A drone's rotor has two folding blades, each held by a shoulder screw that needs support above the blade as well as below. This part is the upper support. Datum: rotor axis and the hub's top face.

- The hub's top is flat and 21 mm across. Two M3 screws at ±6 mm hold this part and the hub to the motor.
- The shoulder screws stand at ±26 mm on the same line. Their 3.97 mm ground shanks end 2 mm above the hub's top, where a washer and nut seat on them.
- Blade roots, 13 mm across, turn underneath against nylon washers of 9 mm. The blades fold by up to 99° either way.
- Each blade pulls outward with 580 N at full speed. 324 N of that comes to this part.
- It spins at up to 6,000 rpm, outdoors.
- 450 a year.

This is a strap in tension, so it is a flat piece with two round ends. The shanks end 2 mm above the hub, which sets the thickness at 2 mm: the nut then seats on the shank and can't clamp the blade.

A width of 12 mm covers the 9 mm washers. At a pivot it leaves 8 × 2 mm of metal, and 324 N gives 20 MPa there. In the hole the shank presses with 324 / (4 × 2) = 41 MPa. 7075-T6 resists the hammering of a spinning blade better than a softer alloy.

The outline and holes are laser-cut, and the two pivots are then reamed to 4 mm, since slack there would let the blades shift and unbalance the rotor. The M3 holes are 3.2 mm. The plate is symmetrical, so it fits any way round.

The model, in FreeCAD:

```python
"""Hub plate."""

import FreeCAD as App
import Part
from FreeCAD import Vector

PLATE = 2
M3_CLOSE = 3.2
HUB_ARM_W = 12
HUB_SCREW_X = 6
BLADE_PIVOT = 26
SHOULDER_D = 4


def make_hub_plate():
    r = HUB_ARM_W / 2
    outline = Part.Wire([
        Part.LineSegment(Vector(-BLADE_PIVOT, -r, 0), Vector(BLADE_PIVOT, -r, 0)).toShape(),
        Part.Arc(Vector(BLADE_PIVOT, -r, 0), Vector(BLADE_PIVOT + r, 0, 0), Vector(BLADE_PIVOT, r, 0)).toShape(),
        Part.LineSegment(Vector(BLADE_PIVOT, r, 0), Vector(-BLADE_PIVOT, r, 0)).toShape(),
        Part.Arc(Vector(-BLADE_PIVOT, r, 0), Vector(-BLADE_PIVOT - r, 0, 0), Vector(-BLADE_PIVOT, -r, 0)).toShape(),
    ])
    plate = Part.Face(outline).extrude(Vector(0, 0, PLATE))
    for x, d in ((HUB_SCREW_X, M3_CLOSE), (BLADE_PIVOT, SHOULDER_D)):
        for hole_x in (x, -x):
            plate = plate.cut(Part.makeCylinder(d / 2, PLATE + 2, Vector(hole_x, 0, -1)))
    return plate


result = make_hub_plate()
Part.show(result)
```
